- Turns a toy's leg drive: one at each end of the crank shaft, throw 4 mm, pins in line.
- 400,000 a year, two per toy. One shape for both sides saves a mould.
- Datum: shaft axis, z outward from the toy's middle plane.
- Shaft: steel hexagon, 4 mm across flats, ending at z = 14.2.
- A hub on the shaft ends at z = 6 on the toy's left. On the right it ends at z = 5, and a cap with a round 7.4 mm hole fills the last 1 mm, to z = 6. The hub's keyway, opposite a flat, is 2.4 mm wide, reaches 3.5 mm from the axis and points the way the throw must point.
- Case: 8.7 mm bore from z = 10.5 to 13.2, then a round recess 18.9 across, open at z = 16.1. The case also takes the thrust.
- On the throw: a link eye, 8.2 mm bore, z = 16.4 to 18.4, and outside it a leg lever with a blind 8.15 mm bore, z = 18.7 to 27.
- 104 rpm, greased; up to 30 N at the throw when a leg is held.
- The line can't adjust phase.

Phase is the main risk, because a hexagon goes on six ways. A 2.2 mm key stands out beyond the inner end and enters the hub's keyway. The bore slides freely for its first 4 mm and grips only over the last 4.2, so when pressing starts the 5.6 mm key is 1.4 mm into the keyway on the left, and 0.4 mm on the right, where the cap lies before the hub. The right side sets the free length: with 3 mm the key would still be 0.6 mm short of the keyway there, and a crank at a wrong angle would be pressed on until its key strikes the hub. Pin and key lie on the same side, so the piece turned end for end fits the other side in phase.

Acetal makes both the press fit and the bearings: an 8.5 mm journal in the case and an 8 mm pin for link and lever. With 30 N in the middle of the lever's bore, the pin's root sees about 30 × 5.9/48.6 = 4 MPa, even with a 3.4 mm core that keeps its wall even.

A 17.5 mm disc joins journal and pin inside the recess. It stays 0.3 mm off the recess floor when the crank butts on the hub or its cap, which sets the end float. The crank is injection moulded along the shaft.

The part in CadQuery (millimetres):

```python
"""Crank. Slides on to the shaft until its key is in the hub's keyway, and is then pressed until it butts."""

import math
import cadquery as cq

DRAFT = 0.6
PRESS = 0.05
SLIP = 0.05  # play of the bore's free length on the shaft, across flats
THROW = 4
PIN_D = 8
PIN_CORE = 3.4
THIRD_Z = (2, 6)
CRANK_HEX, CRANK_JOURNAL, SHAFT_END = 4, 8.5, 14.2
HEX_TURN = 30  # a flat of each hexagon faces its key
END_FLOAT, END_ROOM = 0.3, 0.4  # each way: the mouldings butt on each other, so a shaft's sawn length sets nothing
KEY_WIDE = 2.2
KEY_TOP = 3.4
KEY_LONG = 5.6
CLUTCH_END = THIRD_Z[1]
CASE_HALF = 16.1
CRANK_RECESS = 13.2
CRANK_PIN_END = 26.3


def slope(angle):
    return math.tan(math.radians(angle))


CRANK_DISC = 2 * THROW + PIN_D + 1.5


def post(at, z0, z1, d, draft=DRAFT):
    """A round post or hole, d across at z0, that widens by the draft toward z1."""
    long = abs(z1 - z0)
    start, toward = cq.Vector(*at, z0), cq.Vector(0, 0, z1 - z0)
    if draft:
        return cq.Solid.makeCone(d / 2, d / 2 + long * slope(draft), long, start, toward)
    return cq.Solid.makeCylinder(d / 2, long, start, toward)


def rib(xs, ys, z0, z1, draft=DRAFT, lean=0.0):
    """A rib or slot, of these limits at z0, that widens by the draft toward z1 and may lean toward Y."""
    wide, deep = abs(xs[1] - xs[0]), abs(ys[1] - ys[0])
    grow, shift = (abs(z1 - z0) * slope(angle) for angle in (draft, lean))
    return (
        cq.Workplane("XY", origin=(sum(xs) / 2, sum(ys) / 2, z0))
        .rect(wide, deep)
        .workplane(offset=z1 - z0)
        .center(0, shift)
        .rect(wide + 2 * grow, deep + 2 * grow)
        .loft(ruled=True)
    )


def about(middle, half):
    return middle - half, middle + half


def hexagon(across, turn=HEX_TURN):
    radius = across / 2 / math.cos(math.radians(30))
    angles = [math.radians(turn + 60 * i) for i in range(6)]
    return cq.Workplane("XY").polyline([(radius * math.cos(a), radius * math.sin(a)) for a in angles]).close()


crank = (
    cq.Workplane(obj=post((0, 0), CLUTCH_END, CASE_HALF - 1, CRANK_JOURNAL, 0))
    .edges("<Z")
    .chamfer(0.3)
    .union(post((0, 0), CRANK_RECESS + END_FLOAT, CASE_HALF, CRANK_DISC, 0))
    .union(post((THROW, 0), CASE_HALF, CRANK_PIN_END, PIN_D, -DRAFT))
    .edges(">Z")
    .chamfer(0.4)
    .cut(hexagon(CRANK_HEX - PRESS).extrude(SHAFT_END + END_ROOM))
    .cut(hexagon(CRANK_HEX + SLIP).extrude(SHAFT_END - KEY_LONG + 1.4))  # free until the key is 0.4 in the keyway, which starts 1 deeper on the right
    .cut(post((0, 0), CLUTCH_END, CLUTCH_END + 0.6, CRANK_HEX + 0.9, -40))
    .cut(post((THROW, 0), CASE_HALF + 0.5, CRANK_PIN_END + 1, PIN_CORE))
    .union(rib((CRANK_HEX / 2 + 0.1, KEY_TOP), about(0, KEY_WIDE / 2), CLUTCH_END + 0.6, CLUTCH_END - KEY_LONG, -DRAFT))
)

result = crank
```
